- An air muscle over a finger's knuckle in a powered glove: pressure bends the joint, suction straightens it.
- It joins two mounts on the finger's back. At rest their facing walls are 19.8 mm apart and their axes meet at 15°.
- Datum: each mount's wall face, on its axis. The wall is 1.3 mm thick with an 8 mm round seat. Behind it, from 3.4 to 7 mm deep, an air fitting has a round land 7.8 mm across, which must be sealed.
- The knuckle lies 19 mm below the axis and moves from 0 to 70°. It needs 0.1 N m both ways.
- Air: +100 to -60 kPa.
- Cloth lies 9 mm below the axis; the next finger is about 20 mm away.
- Worn against cloth in rooms up to 40 °C, many thousands of strokes. 108,000 a year.

Cloth 9 mm below the axis limits the crests to 17 mm across. With grooves of 10.5 mm and a 0.5 mm wall, the working area is 138 mm²: 13.8 N of push and 8.3 N of pull.

I blow the part to the 15° arch of the resting joint, with 19.9 mm of folds on its centre line, so nothing is strained at rest. Straightening takes up 5 mm. At an estimated 0.25 N/mm for the folds, (8.3 - 1.2) x 19 mm leaves 0.13 N m. Bending to 70° opens the eight folds by 18 mm; I expect over 0.1 N m there, to be tested.

Eight crests of 1.5 mm stack at 12 mm, short of the 14.9 mm left at straight.

The necks have a 7 mm bore, which stretches over the 7.8 mm land to seal. An 8.6 mm bead sits behind the mount's wall and keeps the neck in.

A closed, folded, thin wall calls for blow moulding. The 0.25 N/mm needs a material of about 30 MPa, and LDPE is too stiff for that: its softest grades have about 100 MPa. The folds would then take 0.83 N/mm x 5 mm = 4.2 N, and (8.3 - 4.2) x 19 mm leaves only 0.08 N m at straight. So the part must be blown in a softer ethylene copolymer, such as EVA with about 20% vinyl acetate.

The part in CadQuery (millimetres):

```python
"""Bellows 15."""

import math
import cadquery as cq

ARCH = {15: 76, 45: 35, 60: 31}
FOLDS, FOLD_D, GROOVE_D, CREST_R, SKIN = 8, 17, 10.5, 0.75, 0.5
NECK_D, NECK_L, BEAD_D = 8, 7, 8.6
MOUNT_END = 1.3


def along_bellows(bend, s):
    """The section s along a bellows' centre line, with z along it; the necks run on straight. The arch's crown lies at the origin, and its chord along x."""
    radius = ARCH[bend]
    arc = min(max(s, 0), radius * math.radians(bend))
    turn = cq.Location((0, 0, -radius), (0, 1, 0), math.degrees(arc / radius) - bend / 2)
    return turn * cq.Location((s - arc, 0, radius), (0, 1, 0), 90)


def bellows_rings(bend, inset=0):
    """Places and radii along a bellows, from the end of one neck to the end of the other; an inset gives its inside."""
    pitch, outer, inner = ARCH[bend] * math.radians(bend) / FOLDS, FOLD_D / 2 - CREST_R, GROOVE_D / 2 + CREST_R - SKIN
    wrap = math.atan2(pitch / 2, inner - outer) - math.acos((2 * CREST_R - SKIN) / math.hypot(pitch / 2, outer - inner))
    rim = lambda centre, radius, steps: [(abs(radius) * math.sin(k * wrap), centre + radius * math.cos(k * wrap)) for k in steps]
    crest, groove = rim(outer, CREST_R - inset, (-1, -0.5, 0, 0.5, 1)), rim(inner, SKIN - CREST_R - inset, (-1, -0.35, 0.35, 1))
    r, flank = NECK_D / 2 - inset, math.atan2(outer - NECK_D / 2, pitch / 2 - CREST_R)
    neck = [(-NECK_L, r), *([] if inset else [(-3.2, r), (-2.6, BEAD_D / 2), (-MOUNT_END - 0.5, BEAD_D / 2), (-MOUNT_END - 0.1, r)]), (inset * math.tan(flank / 2), r)]
    stations = [neck, *([crest, groove] * FOLDS)[:-1], [(-z, radius) for z, radius in neck[::-1]]]
    return [(along_bellows(bend, k * pitch / 2) * cq.Location((0, 0, z)), radius) for k, rings in enumerate(stations) for z, radius in rings]


def bellows_form(bend, inset=0):
    rings = [
        cq.Wire.makeCircle(radius, cq.Vector(0, 0, 0), cq.Vector(0, 0, 1)).moved(place)
        for place, radius in bellows_rings(bend, inset)
    ]
    return cq.Workplane(obj=cq.Solid.makeLoft(rings, True))


bend = 15

folds = bellows_form(bend).cut(bellows_form(bend, SKIN))

result = folds
```
